When a 15 kg computer is lowered into the oil bath beside a cross tie, it must not swing in under the tie and jam on the way out. Upright guides prevent this. Datum: the plane on which the computers stand. A rail 8 mm wide lies with its top in that plane. The tie is 8 mm thick and directly above, its underside 377.5 mm up. Computers pass close on both sides, so the guide may not stand out beyond the tie. A knock of 100 N can come anywhere along it. Oil at 65 °C surrounds it, and cords slide past. Rail and tie are stainless. Each tank has eight guides, which makes 2,400 a year.

Round bar, 8 mm, is exactly as thick as the tie: thinner, and a computer could catch the tie's lower edge; thicker, and it would stand in the slot. A round has no corners to snag a computer's case or a cord.

It is 304, like the rail and tie it is welded to, and is sawn to 377.5 mm to fill the height between them. There is no other work on it.

With both ends welded, a 100 N knock does most harm a third of the way along, where it bends the nearer end by 100 x 377.5 x 4 / 27 = 5.6 Nm. The section has 50 mm³, so the stress is 111 MPa, about half of the metal's yield. The welds must be ground flush, or they would become the snag that the rod is there to prevent.

The part in CadQuery (millimetres):

```python
"""Guide rod. As thick as the cross tie above it, so that no miner can stray under the tie."""

import cadquery as cq

TOP = 600  # rim and lids over the floor
SHEET = 1.5
DECK = 140  # top of the base
SLOT, TIE_T = 196.5, 8
IN_Y = 335.5
FLOOR = DECK + SHEET
RIM = 16
SILL = TOP - RIM
WEIR_Y = 252.5
BATH_W = WEIR_Y + IN_Y
DUCT = (100, 30)  # flat tube on the floor, with the area of DN50
PAN = (SLOT - 1, BATH_W - 7, 15)
PLATE_Z = FLOOR + DUCT[1] + PAN[2]
TIE_H = 20
GUIDE_L = SILL - TIE_H - PLATE_Z

result = cq.Workplane("XY").circle(TIE_T / 2).extrude(GUIDE_L)
```
